This part carries the sprung rear ball of a soccer robot and moves up and down in a fixed guide. Heights are from the seat of the ball's holder.

- Ball holder: M8 stem, 12 mm long, pointing up; flat shoulder at 0.
- Guide: 12 mm bore from 4 to 82 mm.
- Spring: 11 mm outside, 8.4 mm inside, 33 mm long at rest. Its upper end bears on a fixed cap at 91 mm.
- Cap: 3 mm thick, with a 6.6 mm hole on the axis.
- Motion: 4 mm up from rest. The rest height must be adjustable from above the cap, to set the ball just to the floor, and must stay put.
- Loads: spring 33 to 44 N; 40 N sideways, 29 mm below the seat.
- Indoor use with dust, no upkeep. Five a year.

The spring decides the layout: 91 less 33 puts its shoulder at 58 mm. Below that I turn a body of 11.95 mm, which has 0.05 mm of play in the guide. At rest 54 mm of it is guided against 33 mm of overhang to the sideways load, so it should slide without jamming.

Above the shoulder a 6 mm stem, 46 mm long, runs through the spring and the cap. Its last 16 mm are threaded M6. A lock nut on top of the cap holds the spring's preload and sets the ball's height with a spanner from above, while the ball's holder is held from below.

The lower end is drilled 17 mm deep and tapped M8 for 14 mm. That leaves a 2 mm wall, and 40 N × 33 mm makes about 10 MPa there. Stainless 303 turns well and needs no coating, which would spoil the fit.

The part in build123d (millimetres):

```python
"""Castor slide."""

from build123d import *

SLIDE_D, SLIDE_L, SLIDE_STEM = 11.95, 58, (6, 46, 16)  # stem: M6, length, length of thread
M8_CORE, M8_TAP_L, M8_DRILL_L = 6.8, 14, 17
HANGING = (Align.CENTER, Align.CENTER, Align.MAX)
OVER = Rot(180, 0, 0)


def blind_hole(place, d, deep):
    """A drilled hole with its 118 degree point."""
    with Locations(place):
        Cylinder(d / 2, deep, align=HANGING, mode=Mode.SUBTRACT)
    with Locations(place * Pos(0, 0, -deep)):
        Cone(0, d / 2, 0.3 * d, align=HANGING, mode=Mode.SUBTRACT)


def tapped_hole(place, d, core, thread_l, drill_l):
    blind_hole(place, core, drill_l)
    with Locations(place):
        Cylinder(d / 2, thread_l, align=HANGING, mode=Mode.SUBTRACT)


def outline(*corners):
    """A face through corners (x, y) or (x, y, radius)."""
    with BuildSketch() as face:
        with BuildLine():
            Polyline(*[corner[:2] for corner in corners], close=True)
        make_face()
        for x, y, radius in (corner for corner in corners if len(corner) > 2):
            fillet(face.vertices().sort_by_distance((x, y, 0))[0], radius)
    return face.sketch


def turned(*profile):
    """A solid of revolution about z through corners (radius, z) or (radius, z, fillet)."""
    with BuildPart() as part:
        with BuildSketch(Plane.XZ):
            add(outline(*profile))
        revolve(axis=Axis.Z)
    return part.part


def slide_profile():
    """Radius and z from the stem's end to the castor's."""
    r, (stem_d, stem_l, _) = SLIDE_D / 2, SLIDE_STEM
    top = SLIDE_L + stem_l
    return [(stem_d / 2 - 0.7, top), (stem_d / 2, top - 0.7), (stem_d / 2, SLIDE_L), (r - 0.4, SLIDE_L), (r, SLIDE_L - 0.4), (r, 0)]


with BuildPart() as slide:
    add(turned((0, SLIDE_L + SLIDE_STEM[1]), *slide_profile(), (0, 0)))
    tapped_hole(OVER, 8, M8_CORE, M8_TAP_L, M8_DRILL_L)

result = slide.part
```
